A finger's cuff hangs from this arm, which swivels sideways over the knuckle so that the wearer can spread the fingers; 80 are made a year for indoor use. From the swivel axis, with y toward the fingertip, it takes a flanged bush with a 6 mm body 3 mm long, is stopped at 11.5 degrees each way by a fixed 2 mm pin at y −6.3, and carries a saddle under it by M2 screws at y 19 and 39. A strap slider, 12 mm long, travels along it with its middle between y 21 and 31 and passes over the first screw; the next finger is 22 mm away, and the servo bends the arm with up to 0.3 N m.

This is a flat lever with one precise hole, so it is cut by laser from 3 mm 6061-T6 sheet, the length of the bush. The bush seat is drilled and reamed afterwards.

The weakest place is the bore. A 12 mm boss less the 6 mm seat leaves 6 mm of width: 0.3 N m on 6 × 3² / 6 = 9 mm³ is 33 MPa, far below yield.

Ahead of the boss the arm narrows to 9 mm with parallel sides, which serve as the slider's track, and ends in a full round at 43 mm. Both saddle screws are countersunk, because the slider must pass over the one at 19.

Behind the boss a notch takes the stop pin. Its half width is the pin's radius plus 6.3 × sin 11.5°, so 2.26 mm, and its two horns do the stopping without an extra part. Tumbling takes the sharp edges off.

CAD program (CadQuery, mm):

```python
"""Cuff carrier. The swivel axis is x = y = 0, with y toward the fingertip.
Heights count up from the knuckle's bending axis, so the plate lies between z 20.4 and 23.4, with the saddle under it."""

from math import asin, atan2, cos, hypot, pi, radians, sin
import cadquery as cq

PIN_HOLE = 2
CARRIER_W, CARRIER_T, CARRIER_TOP, CARRIER_TIP, CARRIER_BOSS = 9, 3, 23.4, 43, 6
SPREAD = 11.5
SPREAD_PIN = 6.3
SWIVEL_SEAT = 6
SADDLE_SCREWS = (19, 39)
CLEAR = 2.2
SINK = 4.5
CARRIER_UNDER = CARRIER_TOP - CARRIER_T


def round_circles(plane, circles):
    """The outline of a string laid anticlockwise round circles (x, y, r), which lie to the left of the way, or to the right if r is negative."""
    tangents = []
    for (x0, y0, r0), (x1, y1, r1) in zip(circles, [*circles[1:], circles[0]]):
        a = atan2(y1 - y0, x1 - x0) - asin((r1 - r0) / hypot(x1 - x0, y1 - y0))
        tangents.append(((x0 + r0 * sin(a), y0 - r0 * cos(a)), (x1 + r1 * sin(a), y1 - r1 * cos(a)), a, (x1, y1, r1)))
    outline = plane.moveTo(*tangents[0][0])
    for (_, end, a, (x, y, r)), after in zip(tangents, [*tangents[1:], tangents[0]]):
        turn = (after[2] - a) % (2 * pi) if r > 0 else -((a - after[2]) % (2 * pi))
        middle = a + turn / 2
        outline = outline.lineTo(*end).threePointArc((x + r * sin(middle), y - r * cos(middle)), after[0])
    return outline.close()


NOTCH = round(PIN_HOLE / 2 + SPREAD_PIN * sin(radians(SPREAD)), 2)                # half the notch that the stop pin swings in
CARRIER_OUTLINE = [(0, 0, CARRIER_BOSS), (CARRIER_W / 2 + 3, 5.5, -3), (0, CARRIER_TIP - CARRIER_W / 2, CARRIER_W / 2), (-CARRIER_W / 2 - 3, 5.5, -3), (0, 0, CARRIER_BOSS),
                   (-NOTCH - 0.8, -SPREAD_PIN - 0.1, 0.8), (0.5 - NOTCH, 0.7 - SPREAD_PIN, -0.5), (NOTCH - 0.5, 0.7 - SPREAD_PIN, -0.5), (NOTCH + 0.8, -SPREAD_PIN - 0.1, 0.8)]

result = (
    round_circles(cq.Workplane("XY", origin=(0, 0, CARRIER_UNDER)), CARRIER_OUTLINE)
    .extrude(CARRIER_T)
    .faces(">Z").workplane(origin=(0, 0, CARRIER_TOP))
    .hole(SWIVEL_SEAT)
    # Clearance holes for ISO 10642 M2 screws
    .pushPoints([(0, y) for y in SADDLE_SCREWS])
    .cskHole(CLEAR, SINK, 90)
)
```
